Each end of a 16 mm air cylinder needs a cover that guides and seals an 8 mm rod, 12,000 covers a year in all. Measured from the body's end face, the bore has a 17 mm seat down to 3.8 mm, then a cone from 16.9 to 16 mm, at 30 degrees to the axis; a 17 x 1 circlip's groove ends at 2.3 mm. The cover holds a bush of 10 mm outside diameter and length, a seal-wiper 8 x 12 x 3.5, an O-ring 13 x 1.5 to the bore, and a soft stop ring of 12.4 mm diameter and 3 mm thickness with a 13.3 x 0.8 mm bead at its back. The ring's striking face must lie 22.5 mm deep. The rod presses sideways with about 60 N, the piston endways with 106 N. Proof pressure is 1.2 MPa, with dust outside.

From the circlip at 2.3 mm, with 1 mm of the stop ring standing proud, the cover comes to 19.2 mm long. It is turned from 6061-T6 and anodised. The outside, the bush seat and all the grooves are cut in one chucking, so rod and bore stay in line.

A 16.9 mm flange rests on the cone and stops the cover going in; the circlip stops it coming out. At proof pressure the air pushes with 1.2 x 151 = 181 N.

From the inside come the stop ring's recess with a groove for its bead, the bush, the rod seal, and a 10 mm bore that gives the wiping lip room. The O-ring groove lies over the bush, where 1.8 mm of wall remains. Over the rod seal's groove it would leave only 0.8 mm. The 15.94 mm outside allows for the coating and for the swelling from the pressed bush.

The model, in OpenSCAD:

```openscad
// Rod cover. Z = 0 is its inner face, 21.5 mm deep from the body's end face; Z points out of the body.

$fn = 96;
eps = 0.01;

STROKE = 60;
TRAVEL = STROKE / 2;
// chamfers
FINE_EDGE = 0.2;
EDGE = 0.3;
LEAD_IN = 0.5;
RAMP = 30; // degrees, wherever an edge passes a seal or a bush
RAMP_RUN = 1 / tan(RAMP); // length of a ramp for each mm of its height
BODY_L = 90;
END = BODY_L / 2;
BORE_D = 16; // H7, honed to Ra 0.4 and anodised
CLIP_GROOVE_W = 1.1;
CLIP_LAND = 1.2;
CLIP_DEPTH = CLIP_LAND + CLIP_GROOVE_W;
ROD_SIZE = 8;
PISTON_L = 9;
SEAT_L = 6;
STACK_L = PISTON_L + SEAT_L;
CHAMBER = (TRAVEL + STACK_L) / 2; // from the middle to each bumper
BUMPER_T = 3;
BUMPER_SUNK = 2;
BUMPER_RECESS_D = 12.5;
BEAD_GROOVE_D = 13.5;
BEAD_GROOVE_W = 1;
COVER_X = CHAMBER + BUMPER_T - BUMPER_SUNK;
COVER_L = END - CLIP_DEPTH - COVER_X;
COVER_PLAY = 0.06; // with room for the anodising and the swell of the pressed bush
COVER_D = BORE_D - COVER_PLAY;
// the flange seats on the cone that leads the O-rings into the bore
FLANGE_D = 16.9;
FLANGE_T = 1.5;
COVER_BORE = 8.4; // behind the rod seal
WIPER_BORE = 10; // round its wiping lip
// for an O-ring 13 x 1.5
COVER_RING_ROOT_D = 13.6;
COVER_RING_W = 2.1;
COVER_RING_AT = 7.5;
ROD_SEAL_D = 12;
ROD_SEAL_GROOVE_W = 3;
ROD_SEAL_AT = 13.5;
// ISO 3547
ROD_BUSH_D = 10;
ROD_BUSH_L = 10;

// A profile of (diameter, z) corners, beside the axis.
module half_section(points) {
    polygon([for (p = points) [p[0] / 2, p[1]]]);
}

// Profile of a round hole of (diameter, depth) corners, its mouth at 0.
module bore(points) {
    half_section(concat(
        [[0, -eps], [points[0][0], -eps]],
        points,
        [[0, points[len(points) - 1][1]]]
    ));
}

// Profile of a ring groove.
module groove(d0, d1, z, width) {
    translate([d0 / 2, z])
        square([(d1 - d0) / 2, width]);
}

function mouth_of(d, size = EDGE) = [[d + 2 * size, 0], [d, size]];

COVER_OUTSIDE = [
    [COVER_D - 2 * LEAD_IN, 0],
    [COVER_D, LEAD_IN],
    [COVER_D, COVER_L - FLANGE_T - (FLANGE_D - COVER_D) / 2 * RAMP_RUN],
    [FLANGE_D, COVER_L - FLANGE_T]
];

bush_end = BUMPER_SUNK + ROD_BUSH_L;

module cover() {
    rotate_extrude()
        difference() {
            half_section(concat(
                [[0, 0]],
                COVER_OUTSIDE,
                [
                    [FLANGE_D, COVER_L - FINE_EDGE],
                    [FLANGE_D - 2 * FINE_EDGE, COVER_L],
                    [0, COVER_L]
                ]
            ));
            bore(concat(
                mouth_of(BUMPER_RECESS_D),
                [
                    [BUMPER_RECESS_D, BUMPER_SUNK],
                    [ROD_BUSH_D + 2 * EDGE, BUMPER_SUNK],
                    [ROD_BUSH_D, BUMPER_SUNK + EDGE],
                    [ROD_BUSH_D, bush_end],
                    [COVER_BORE, bush_end],
                    [COVER_BORE, COVER_L + eps]
                ]
            ));
            translate([0, COVER_L])
                mirror([0, 1])
                    bore(concat(
                        mouth_of(WIPER_BORE),
                        [[WIPER_BORE, COVER_L - ROD_SEAL_AT - ROD_SEAL_GROOVE_W + eps]]
                    ));
            groove(ROD_BUSH_D, BEAD_GROOVE_D, BUMPER_SUNK - BEAD_GROOVE_W, BEAD_GROOVE_W);
            groove(COVER_RING_ROOT_D, BORE_D, COVER_RING_AT, COVER_RING_W);
            groove(ROD_SIZE, ROD_SEAL_D, ROD_SEAL_AT, ROD_SEAL_GROOVE_W);
        }
}

cover();
```
